On a robot's upper arm, a corrugated conduit 28 mm across needs a support near the shoulder. Datum: the conduit's axis, straight above the fixing point.

The arm is an aluminium tube 120 across, its surface 38 below the datum. Seen from outside, the conduit runs 20° clockwise of the tube's axis, toward its free loop. The tube has one M4 thread under the datum, in a wall 4.5 thick.

A bought steel clip, 12 wide and 58 long, goes over the conduit. Its two holes are 23 to each side of the conduit's axis, for tapping screws 3.5 by 9.5.

The loop swings all day, and a snag may pull with 150 N along the conduit. Splashes are common. We need 200 a year, and there is no budget for a mould.

The block has a half-round groove above and a hollow for the tube below, turned 20° to each other. Without a mould that is simplest to print, so it is sintered from PA12 powder, lying on its side.

It is 62 mm wide, for the clip's screws, and 22 long. The conduit lies half sunk, and the clip closes the other half. The two pilot holes are 2.8 mm, 12 deep.

One M4 by 10 button screw holds the block. Its head goes down a 10 mm bore to a floor 5.5 mm thick, so a short screw uses the tube's full 4.5 mm of thread, and the conduit covers it. A snag of 150 N, 38 mm up, tips the block over its edge 11 mm away and loads the screw with about 520 N. Under the head that is 18 MPa, which PA12 bears. The hollow keeps the block from turning.

The model, in FreeCAD:

```python
"""Shoulder saddle."""

import FreeCAD as App
import Part
from FreeCAD import Vector

UPPER_ARM_D = 120
UPPER_ARM_SKEW = -20  # of the first clamp, toward its loop of conduit
UPPER_ARM_LIFT = 38  # the hose's axis above the tube
CONDUIT_D = 28
SADDLE_L = 22
SADDLE_W = 62
CLIP_SCREWS = 46
SADDLE_FLOOR = 5.5
CLEAR = {3: 3.4, 4: 4.5, 5: 5.5, 6: 6.6, 8: 9, 12: 13.5, 16: 17.5}


def blind_hole(d, depth, x=0):
    """A flat-bottomed hole down from z = 0."""
    return Part.makeCylinder(d / 2, depth, Vector(x, 0, 0), Vector(0, 0, -1))


d = UPPER_ARM_D
skew = UPPER_ARM_SKEW
lift = UPPER_ARM_LIFT

height = lift + 6
saddle = Part.makeBox(SADDLE_W, SADDLE_L, height, Vector(-SADDLE_W / 2, -SADDLE_L / 2, -height))

conduit = Part.makeCylinder(CONDUIT_D / 2, 2 * SADDLE_L, Vector(0, -SADDLE_L, 0), Vector(0, 1, 0))
tube = Part.makeCylinder(d / 2, 2 * SADDLE_W, Vector(0, -SADDLE_W, -lift - d / 2), Vector(0, 1, 0))
tube.rotate(Vector(0, 0, 0), Vector(0, 0, 1), -skew)

saddle = saddle.cut(conduit).cut(tube)
saddle = saddle.cut(blind_hole(CLEAR[4], 2 * lift))
saddle = saddle.cut(blind_hole(10, lift - SADDLE_FLOOR))
for x in (-CLIP_SCREWS / 2, CLIP_SCREWS / 2):
    saddle = saddle.cut(blind_hole(2.8, 12, x))

result = saddle.removeSplitter()
Part.show(result)
```
